Three times a year we need the beam that carries both front wheel drives of a snow rover and swings about an upright pin at its middle. From that middle, a carrier 68.4 mm square enters each end and finishes flush at 475 mm, with M6 threads 395 and 435 mm out, 17 mm either side of the axis, facing rear and down; a pivot block of the same section has M6 threads in its rear face, 27 mm out and 24 mm above and below the axis. The block's 38 mm bushes pass through the beam, with flanges seated 38 mm above and below the axis. The drives' plugs, 110 to 156 mm out, are fitted by hand from above, under a cover with M4 screws on a 56 × 68 mm pattern centred 108 mm out; two M4 pillars stand on top, 47 mm out. Each wheel brings 253 N at up to 825 mm, or twice that while the other hangs free, and 60 N m of drive torque.

The drives set the section, not the load. Carriers 68.4 mm square and flange seats 76 mm apart lead to a 76 mm square tube with 3 mm walls, in 6061, sawn to 950 mm.

Each plug needs a hand over it, so the top wall has a 44 × 96 mm hole centred 108 mm out, with 10 mm corners. Left sharp, its edges could cut that hand, so they are broken by 0.3 mm all round, inside and out, before the tube is anodised. Where the cover's inner screw holes weaken that wall further, 253 N × 751 mm = 190 N m on about 11,500 mm³ gives 17 MPa, or 33 MPa while the other wheel hangs free. The hole also opens the tube to the drive torque: 60 N m across the 73 mm between the side walls puts 820 N on each, and 820 N × 48 mm, half the hole's length, = 39 N m on 76² × 3 / 6 = 2,900 mm³ adds up to 14 MPa. Together that is 47 MPa against a yield of 240 MPa, which leaves a wide margin.

The carriers' 6.6 mm screw holes are in the rear and bottom walls only, which draws each carrier into one corner of the tube and fixes its position despite the extrusion's tolerance. The bush holes are 38.5 mm and cut in line, so the pivot block locates the bushes and the tube doesn't. Cover and pillar screws go into threads in the top wall. The tube is anodised.

CAD program (FreeCAD, mm):

```python
"""Front axle."""

import FreeCAD as App
import Part
from FreeCAD import Vector

CLEAR = {3: 3.4, 4: 4.5, 5: 5.5, 6: 6.6, 8: 9}  # clearance holes
EDGE_BREAK = 0.3  # brushed onto cut edges that a hand meets, where the piece is too long to tumble
TUBE, TUBE_T, TUBE_R, TUBE_OUT = 76, 3, 2, 475
TUBE_SCREW_OUT, TUBE_SCREW_Z = (395, 435), 17
HAND_HOLE_OUT, HAND_HOLE = 108, (44, 96, 10)  # in the axle's top, over a drive's plugs: width, length, corner
COVER_HOLES = [(i * 28, j * 34) for i in (-1, 1) for j in (-1, 1)]
BUSH_OD = 38
BUSH_HOLE = BUSH_OD + 0.5
PIVOT_SCREW_Y = 27
PIVOT_SCREW_Z = 24
BRIDGE_SPAN = 94


def tube(w, h, wall, length):
    outer = Part.makeBox(w, length, h, Vector(-w / 2, -length / 2, -h / 2))
    outer = outer.makeFillet(TUBE_R, [e for e in outer.Edges if e.BoundBox.YLength > length / 2])
    inner = Part.makeBox(w - 2 * wall, length + 2, h - 2 * wall,
                         Vector(-w / 2 + wall, -length / 2 - 1, -h / 2 + wall))
    return outer.cut(inner)


def hand_hole(y):
    w, length, corner = HAND_HOLE
    box = Part.makeBox(w, length, TUBE, Vector(-w / 2, y - length / 2, 0))
    return box.makeFillet(corner, [e for e in box.Edges if e.BoundBox.ZLength > TUBE / 2])


AXLE_HOLES = [(i * out, j * TUBE_SCREW_Z) for i in (-1, 1) for out in TUBE_SCREW_OUT for j in (-1, 1)]
PIVOT_HOLES = [(i * PIVOT_SCREW_Y, j * PIVOT_SCREW_Z) for i in (-1, 1) for j in (-1, 1)]
COVER_TAPS = [(x, side * HAND_HOLE_OUT + y) for side in (-1, 1) for x, y in COVER_HOLES]
PILLARS = [(0, side * BRIDGE_SPAN / 2) for side in (-1, 1)]


def axle(rear_holes, top_taps):
    piece = tube(TUBE, TUBE, TUBE_T, 2 * TUBE_OUT)
    cuts = [Part.makeCylinder(CLEAR[6] / 2, TUBE, Vector(0, y, z), Vector(1, 0, 0)) for y, z in rear_holes]
    cuts += [Part.makeCylinder(CLEAR[6] / 2, TUBE, Vector(x, y, 0), Vector(0, 0, -1)) for y, x in AXLE_HOLES]
    cuts += [hand_hole(side * HAND_HOLE_OUT) for side in (-1, 1)]
    cuts += [Part.makeCylinder(4 / 2, TUBE, Vector(x, y, 0)) for x, y in top_taps]
    piece = piece.cut(cuts)
    # The hand holes' edges, on both faces of the top wall
    rims = [e for e in piece.Edges if e.BoundBox.ZLength < TUBE_T / 2 and abs(e.CenterOfMass.x) < HAND_HOLE[0] / 2 + 1
            and abs(abs(e.CenterOfMass.y) - HAND_HOLE_OUT) < HAND_HOLE[1] / 2 + 1]
    return piece.makeChamfer(EDGE_BREAK, rims)


piece = axle(AXLE_HOLES + PIVOT_HOLES, COVER_TAPS + PILLARS)
result = piece.cut(Part.makeCylinder(BUSH_HOLE / 2, 2 * TUBE, Vector(0, 0, -TUBE)))
Part.show(result)
```
